This part joins the shin of a leg prosthesis to its pylon tube and anchors the knee's damper. Heights are from the knee axis, x forward from the tube axis, mm.

- Shin: a 38.1 bore from −224 up to −184, widening above. Its end face at −224 is 44 across.
- Tube: 30 outside, 26 inside, top at −212. The clinic must be able to remove and turn it with one hand tool.
- Damper eye: 21.8 wide over its bushes, 8.5 in radius, on an 8 mm cross pin at x −3, −177. It thrusts with 7.4 kN. From 8 above the pin the damper is 32 across, and it leans up to 4.5° back and 1.5° forward.
- Bending at −262: 425 N m in the strength test.
- A sensor lead with a plug 10 across must pass from the tube into the shin. Plugged in, it stands 13.5 above the tube.
- Water must not rise from the tube into the shin, or stay above the tube.
- Outside: 55 across at most, but for a local lug behind.

Yearly need: 600.

The tube's bending moment sets the length. Held over 50 mm, the edge pressure is 6 × 425,000 / (30 × 50²) = 34 MPa. I turn the part from 7075, with a ring left for the lug.

A 38 mm spigot is bonded into the shin, and the 49 mm collar seats against the shin's end. At the top, a 22 mm slot forms a clevis. Each cheek is 7.8 mm thick at the pin: 3.7 kN / (8 × 7.8) = 59 MPa.

A 9 mm floor separates shin and tube. A 12 mm hole in it passes the plug, and a grommet can then seal it. Below it, a 26 mm room, 16 mm high, holds the plug. The tube stops on the shoulder round this room, and a shallow groove behind the tube drains it.

One M5 screw in the rear lug closes the bore. An upright slit opens the lug, and a cross slit above it frees the band from the stiff spigot. Without that cut the screw would mostly bend the lug.

Both slits are laid out for a 63 mm saw that cuts 15.5 mm deep at the lug. A 40 mm saw would leave 20 − 15.5 = 4.5 mm beside its centre. Half its 10 mm bore alone takes more, so the arbor would hit the lug. With the 63 mm saw the arbor has 45 − 29 = 16 mm, and 15.5 mm at the lug's corners, so a flange of up to 30 mm clears it. The slits meet behind the tube, stop short of the spigot, and leave a web over 155° in front.

CAD program (build123d, mm):

```python
"""Tube clamp. Its clevis takes the damper's thrust straight to the tube; the cross slit frees the band that the pinch screw closes."""

from collections import namedtuple
from math import atan2, cos, hypot, sin, sqrt
from build123d import *

LOWER_PIN = (-3, -177)  # from the tube's axis at knee height, as are all places on the shin
PIN_D = 8
COLLAR_D, COLLAR_TOP, COLLAR_BOTTOM, COLLAR_CHAMFER = 49, -224, -262, 1.5
CLAMP_LUG_X, CLAMP_LUG_HALF, CLAMP_LUG_R, CLAMP_LUG_ROOT, CLAMP_LUG_FROM, CLAMP_LUG_TO = -29, 9, 4, 20.5, -254, -232
SPIGOT_OUTSIDE, SPIGOT_TOP, TUBE_STOP, CLAMP_LEAD_X, CLAMP_LEAD_D = 38, -170.5, -212, 7, 12
PLUG_ROOM_TOP = -196
WEEP_CUTTER = 12
WEEP_DEPTH = 0.5
CLEVIS_HALF = 11
CLEVIS_FLOOR = -187
PINCH_X, PINCH_Z, PINCH_SEAT_Y = -21.5, -246, -7
SLIT, SLIT_R, SLIT_PATH_R, SLIT_END, CROSS_SLIT_ANGLE = 1.5, 31.5, 45, -242.2, 120  # the saw, and the path of its arbor, which clears the lug
TUBE_D, TUBE_WALL = 30, 2
UP = (Align.CENTER, Align.CENTER, Align.MIN)
Drilled = namedtuple("Drilled", "at along d depth thread pitch tapped ream", defaults=(0, 0, 0, 0))


def tapped(at, along, thread, pitch, length, depth=None):
    """A tapped hole; its drill goes two pitches further, unless a depth is given."""
    return Drilled(at, along, round(thread - pitch + 0.001, 2), depth or length + 2 * pitch, thread, pitch, length)


def drill(*holes):
    """Cuts holes in the piece being built. Threads stand at their major diameter."""
    for hole in holes:
        with Locations(Plane(hole.at, z_dir=hole.along)):
            Cylinder(hole.d / 2, hole.depth, align=UP, mode=Mode.SUBTRACT)
            if hole.thread:
                Cylinder(hole.thread / 2, hole.tapped, align=UP, mode=Mode.SUBTRACT)


def half_section(points):
    """Half section for a revolve about Z: (r, z) corners; (r, z, R) is reached on an arc."""
    with BuildSketch(Plane.XZ, mode=Mode.PRIVATE) as sketch:
        with BuildLine():
            for a, b in zip(points, [*points[1:], points[0][:2]]):
                RadiusArc(a[:2], b[:2], b[2]) if len(b) > 2 else Line(a[:2], b[:2])
        make_face()
    return sketch.sketch


def belt(*circles):
    """The outline that a taut band takes round circles (x, y, r), given anticlockwise."""
    ends = []
    for (x0, y0, r0), (x1, y1, r1) in zip(circles, [*circles[1:], circles[0]]):
        far = hypot(x1 - x0, y1 - y0)
        a = atan2(y1 - y0, x1 - x0) - atan2(sqrt(far**2 - (r0 - r1) ** 2), r0 - r1)
        ends += [(x0 + r0 * cos(a), y0 + r0 * sin(a)), (x1 + r1 * cos(a), y1 + r1 * sin(a))]
    with BuildSketch(mode=Mode.PRIVATE) as outline:
        Polygon(*dict.fromkeys(ends), align=None)
        for x, y, r in circles:
            if r:
                with Locations((x, y)):
                    Circle(r)
    return outline.sketch


CLAMP_OUTSIDE = [(COLLAR_D / 2 - COLLAR_CHAMFER, COLLAR_BOTTOM), (COLLAR_D / 2, COLLAR_BOTTOM + COLLAR_CHAMFER), (COLLAR_D / 2, COLLAR_TOP - COLLAR_CHAMFER),
                 (COLLAR_D / 2 - COLLAR_CHAMFER, COLLAR_TOP), (SPIGOT_OUTSIDE / 2, COLLAR_TOP), (SPIGOT_OUTSIDE / 2, SPIGOT_TOP - 1), (SPIGOT_OUTSIDE / 2 - 1, SPIGOT_TOP)]
CLAMP_BORE = [(TUBE_D / 2 + 0.8, COLLAR_BOTTOM), (TUBE_D / 2 + 0.02, COLLAR_BOTTOM + 0.8), (TUBE_D / 2 + 0.02, TUBE_STOP)]  # takes the 30 mm pylon tube
CLAMP_LEAD_HOLE = Drilled((CLAMP_LEAD_X, 0, CLEVIS_FLOOR), (0, 0, -1), CLAMP_LEAD_D, CLEVIS_FLOOR - PLUG_ROOM_TOP)  # passes the plug; a grommet seals it
PLUG_ROOM = Drilled((0, 0, TUBE_STOP), (0, 0, 1), TUBE_D - 2 * TUBE_WALL, PLUG_ROOM_TOP - TUBE_STOP)
WEEP_GROOVE = Drilled(((WEEP_CUTTER - TUBE_D) / 2 - WEEP_DEPTH, 0, COLLAR_BOTTOM), (0, 0, 1), WEEP_CUTTER, TUBE_STOP - COLLAR_BOTTOM + 1.5)  # drains that room, behind the tube, into the slit
CLEVIS_HOLE = Drilled((LOWER_PIN[0], -SPIGOT_OUTSIDE / 2, LOWER_PIN[1]), (0, 1, 0), PIN_D, SPIGOT_OUTSIDE)
PINCH_HOLES = [Drilled((PINCH_X, -25, PINCH_Z), (0, 1, 0), 9.5, 25 + PINCH_SEAT_Y), Drilled((PINCH_X, PINCH_SEAT_Y, PINCH_Z), (0, 1, 0), 5.5, -PINCH_SEAT_Y),
               tapped((PINCH_X, 0, PINCH_Z), (0, 1, 0), 5, 0.8, 17.2, 17.5)]


def clamp_lug_plan():
    x, y = CLAMP_LUG_X + CLAMP_LUG_R, CLAMP_LUG_HALF - CLAMP_LUG_R
    return belt((x, y, CLAMP_LUG_R), (x, -y, CLAMP_LUG_R), (-COLLAR_D / 4, -CLAMP_LUG_ROOT, 0), (-COLLAR_D / 4, CLAMP_LUG_ROOT, 0))


with BuildPart() as clamp:
    revolve(half_section([(0, COLLAR_BOTTOM), *CLAMP_OUTSIDE, (0, SPIGOT_TOP)]), Axis.Z)
    extrude(Pos(0, 0, CLAMP_LUG_FROM) * clamp_lug_plan(), amount=CLAMP_LUG_TO - CLAMP_LUG_FROM, dir=(0, 0, 1))
    revolve(half_section([(0, COLLAR_BOTTOM), *CLAMP_BORE, (0, TUBE_STOP)]), Axis.Z, mode=Mode.SUBTRACT)
    with BuildSketch(Plane.XZ):
        with Locations((-SLIT_PATH_R, SLIT_END - 20)):
            SlotCenterToCenter(40, 2 * SLIT_R, rotation=90)
    extrude(amount=SLIT / 2, both=True, mode=Mode.SUBTRACT)
    with BuildSketch(Plane.XY.offset(CLAMP_LUG_TO)):
        SlotArc(Edge.make_circle(SLIT_PATH_R, start_angle=180 - CROSS_SLIT_ANGLE / 2, end_angle=180 + CROSS_SLIT_ANGLE / 2), 2 * SLIT_R)
    extrude(amount=SLIT, dir=(0, 0, 1), mode=Mode.SUBTRACT)
    with Locations((0, 0, CLEVIS_FLOOR)):
        Box(COLLAR_D, 2 * CLEVIS_HALF, SPIGOT_TOP - CLEVIS_FLOOR, align=UP, mode=Mode.SUBTRACT)
    drill(CLEVIS_HOLE, PLUG_ROOM, WEEP_GROOVE, CLAMP_LEAD_HOLE, *PINCH_HOLES)

result = clamp.part
```
